- Purpose: holds the end of a robot's hose pack beside the tool flange and turns with it.
- Datum: centre of the flange face. x points to the flange's dowel, z away from the flange.
- Flange: 63 mm across, with M6 threads on a 50 mm circle (those at 45° to x are used) and a 6 mm dowel at x = 25.
- Tool adapter: 70 mm across, clamps this part against the flange. Its 31.5 mm pilot, 9 mm long, must still enter the flange by 3 mm. The dowel passes on into the adapter.
- Hose clamp's plate: stands upright with its near face at x = −97, and has two M6 threads at z = 23, 17 mm to each side.
- Load: the hose pulls with up to 150 N, 152 mm from the flange's axis.
- Coolant spray. 1,500 a year.

The part lies in the joint between flange and tool, so it must be flat, even in thickness and hard enough for the clamping screws. Steel sheet, laser cut and bent once, gives all three. Zinc guards it against coolant.

At 5 mm thick it leaves the pilot 4 mm in the flange. The tongue is 56 mm wide. At the adapter's edge, 35 mm out, the hose's pull bends it with 150 × 117 = 17.6 N m, which makes 75 MPa in S235.

The end on the flange is a 70 mm disc. Its centre hole of 32 mm and its 6.6 mm hole over the dowel only clear their neighbours, so the flange alone locates the tool. The leg turns down at x = −97 with a 6 mm inside radius and ends 10 mm past the two bolt holes.

The model, in CadQuery:

```python
"""Hose arm. The origin is the wrist's centre, 153 mm behind the flange face, and z points from the flange to the wrist: a height z here is -153 - z from the brief's datum."""

import math
import cadquery as cq

HAND = 153
CLEAR = {3: 3.4, 4: 4.5, 5: 5.5, 6: 6.6, 8: 9, 10: 11, 12: 13.5, 20: 22}
TOOL_FLANGE_PCD, TOOL_FLANGE_RECESS = 50, 31.5  # ISO 9409-1-50-7-M6
HOLDER_HIGH = 50
TOOL_CLAMP = (-152, -138)
HOSE_ARM_T, HOSE_ARM_WIDE, HOSE_ARM_DOWN, HOSE_ARM_RADIUS = 5, 56, 33, 6
HOSE_ARM_BOLTS = (34, -176)  # bolts: their pitch and height
CLAMP_PLATE_T = 5
ADAPTER_D = 70


def polar(r, degrees):
    return r * math.cos(math.radians(degrees)), r * math.sin(math.radians(degrees))


def circle_of(d, n, start=None):
    """n spots on a pitch circle; the first stands half a step off x unless start says otherwise."""
    return [polar(d / 2, (180 / n if start is None else start) + 360 * k / n) for k in range(n)]


FLANGE_DOWEL = (TOOL_FLANGE_PCD / 2, 0)
TOOL_SPOTS = circle_of(TOOL_FLANGE_PCD, 4)
ADAPTER_TOP = -HAND - HOSE_ARM_T
HOSE_ARM_X = TOOL_CLAMP[0] + HOLDER_HIGH + CLAMP_PLATE_T


def hose_arm_plan(end, z=0):
    half, r = HOSE_ARM_WIDE / 2, ADAPTER_D / 2
    neck = -math.sqrt(r**2 - half**2)  # where the arm's sides meet the disc
    return (
        cq.Workplane("XY", origin=(0, 0, z))
        .moveTo(end, half)
        .lineTo(neck, half)
        .threePointArc((r, 0), (neck, -half))
        .lineTo(end, -half)
        .close()
        .pushPoints([*TOOL_SPOTS, FLANGE_DOWEL])
        .circle(CLEAR[6] / 2)
        .pushPoints([(0, 0)])
        .circle(TOOL_FLANGE_RECESS / 2 + 0.25)
    )


r, t, x, tip = HOSE_ARM_RADIUS, HOSE_ARM_T, HOSE_ARM_X, -HAND - HOSE_ARM_DOWN

# the bent strip
arm = (
    cq.Workplane("XZ")
    .polyline([(40, -HAND), (x, -HAND), (x, tip), (x + t, tip), (x + t, ADAPTER_TOP), (40, ADAPTER_TOP)])
    .close()
    .extrude(ADAPTER_D, both=True)
    .edges(cq.selectors.NearestToPointSelector((x, 0, -HAND)))
    .fillet(r + t)
    .edges(cq.selectors.NearestToPointSelector((x + t, 0, ADAPTER_TOP)))
    .fillet(r)
)

# its outline and the flange's holes
arm = arm.intersect(hose_arm_plan(x - 1, tip).extrude(HOSE_ARM_DOWN))

# clearance holes for the bolts to the clamp plate
bolts = (
    cq.Workplane("YZ", origin=(x, 0, HOSE_ARM_BOLTS[1]))
    .pushPoints(circle_of(HOSE_ARM_BOLTS[0], 2, 0))
    .circle(CLEAR[6] / 2)
    .extrude(t)
)
result = arm.cut(bolts)
```
